- Outer face of a transport pod's door. It shuts in the latches and meets the load port.
- Datum: centre of the door's face; x left seen from outside, y up, z inward.
- Port keys: x ±129, y 0; T heads 13 x 4 mm, entering upright. Turned level, they pull the door out with 15 N.
- Port pins: 9 mm across, 11 long, at (-70, 105) and (70, -105). Keys and pins may arrive 2 mm off.
- Chassis: recess 344.4 x 286.4, 2.5 deep. Seats 12.4 across behind both pins, z 10.2 to 12.6, the lower 2.25 longer in x. Rim 342 x 284 inside, with 16 x 2 openings at z 10 to 12: x 0, ±95; y 0, ±105.
- Cams: z 2.8, within 37 mm of the keys. Latch arms: 20 mm wide, z 6.1, above and below the cams; each pushes outward with 1 N.
- Drains charge into the pins. Dried at 70 °C. 3,000 a year.

The port finds, grips and pulls the door through this one plate, so its holes matter most. It is injection-moulded in PC ESD, which carries the door's charge to the pins.

- The plate is 344 x 286 x 2.5 mm: 0.2 mm clear all round, and 0.3 clear of the cams.
- Upright key slots, 5.3 x 14 mm, pass the heads. Turned level, a head hooks 3.8 mm behind each side of its slot. Funnels of 8.9 x 17.6 mm catch a key 2.3 mm off.
- One pin hole is round. The other is 1.5 mm longer sideways, to take up error in the pins' spacing. Mouths of 13.2 mm catch a pin 2.1 mm off.
- The pins' blind bosses fit the chassis seats within 0.1 mm, the lower one in height only, and so place the cover.
- Thin ribs end 0.2 mm short of the latch arms and keep them down.
- Twelve hooks snap into the rim and leave no screws in the face. Each bends 0.54 mm once: 1.5 x 1.1 x 0.54 / 7.7² = 1.5% strain.

The part in CadQuery (millimetres):

```python
"""Door cover."""

import cadquery as cq

DRAFT, FINE_DRAFT = 1.2, 0.5  # degrees; the fine one for the pin holes
PLAY = 0.3
SIDES = (1, -1)
DOOR_W = 365
DOOR_H = 307
DOOR_R = 19
KEY_Y, KEY_SLOT, LEAD_IN = 129, (5.3, 14), 1.5
PIN_AT, PIN_HOLE, PIN_SLOT, PIN_DEEP = (70, 105), 9.2, 1.5, 11.4
SKIN = 2.5
RIM = 11.5
LEDGE = 1.2
SEATS_D = 12.6
COVER_INSET = RIM - LEDGE + 0.2
PIN_BOSS, PINS = PIN_HOLE + 3.5, [((-PIN_AT[0], PIN_AT[1]), 0), ((PIN_AT[0], -PIN_AT[1]), PIN_SLOT)]
HOOKS = [(x, s * (DOOR_H / 2 - RIM), 90 * s) for x in (-95, 0, 95) for s in SIDES] + [(s * (DOOR_W / 2 - RIM), y, 90 - 90 * s) for y in (-105, 0, 105) for s in SIDES]
HOOK_W, HOOK_T, HOOK_D, BARB = 14, 1, 10.2, 0.45
ARM_W = 20
ARM_D = (6.1, 10.1)
HOLD_RAIL = (42, 134)


def oblong(origin, across, length, depth, angle=DRAFT):
    """A drafted round boss or hole, drawn out along x by length."""
    base = cq.Workplane("XY", origin=origin)
    shape = base.slot2D(across + length, across) if length else base.circle(across / 2)
    return shape.extrude(depth, taper=angle)


def door_outline(inset):
    return DOOR_W - 2 * inset, DOOR_H - 2 * inset


def make_door_cover():
    hook = (
        cq.Workplane("XZ")
        .polyline([(-PLAY, SKIN), (-PLAY, HOOK_D), (BARB, HOOK_D), (BARB, HOOK_D + 0.5), (-PLAY - 0.1, HOOK_D + 1.7), (-PLAY - HOOK_T + 0.1, HOOK_D + 1.7), (-PLAY - HOOK_T - 0.1, SKIN)])
        .close()
        .extrude(HOOK_W / 2, both=True)
    )
    cover = (
        cq.Workplane("XY")
        .box(*door_outline(COVER_INSET), SKIN, centered=(True, True, False))
        .edges("|Z")
        .fillet(DOOR_R - COVER_INSET)
    )
    for x, y, angle in HOOKS:
        cover = cover.union(hook.rotate((0, 0, 0), (0, 0, 1), angle).translate((x, y, 0)))

    rails = [(u * KEY_Y + s * (ARM_W / 2 - 1.3), v * sum(HOLD_RAIL) / 2) for u in SIDES for v in SIDES for s in SIDES]
    cover = cover.union(
        cq.Workplane("XY", origin=(0, 0, SKIN))
        .pushPoints(rails)
        .rect(1.4, HOLD_RAIL[1] - HOLD_RAIL[0])
        .extrude(ARM_D[0] - SKIN - 0.2, taper=DRAFT)
    )  # hold the arms down

    for (x, y), length in PINS:  # blind hole and slot for the registration pins
        cover = (
            cover.union(oblong((x, y, SKIN), PIN_BOSS, length, SEATS_D - 0.1 - SKIN))
            .cut(oblong((x, y, 0), PIN_HOLE + 0.1, length, PIN_DEEP, FINE_DRAFT))
            .cut(oblong((x, y, 0), PIN_HOLE + 2 * LEAD_IN + 1, length, LEAD_IN + 0.6, 45))
        )

    keys = [(s * KEY_Y, 0) for s in SIDES]
    slots = cq.Workplane("XY").pushPoints(keys).rect(*KEY_SLOT).extrude(SKIN)
    mouth = (
        cq.Sketch()
        .rect(KEY_SLOT[0] + 2 * LEAD_IN + 0.6, KEY_SLOT[1] + 2 * LEAD_IN + 0.6)
        .vertices()
        .fillet(LEAD_IN + 0.5)
    )
    funnels = cq.Workplane("XY").pushPoints(keys).placeSketch(mouth).extrude(LEAD_IN + 0.35, taper=45)
    return cover.cut(slots).cut(funnels)  # funnels, right down to the slots


result = make_door_cover()
```
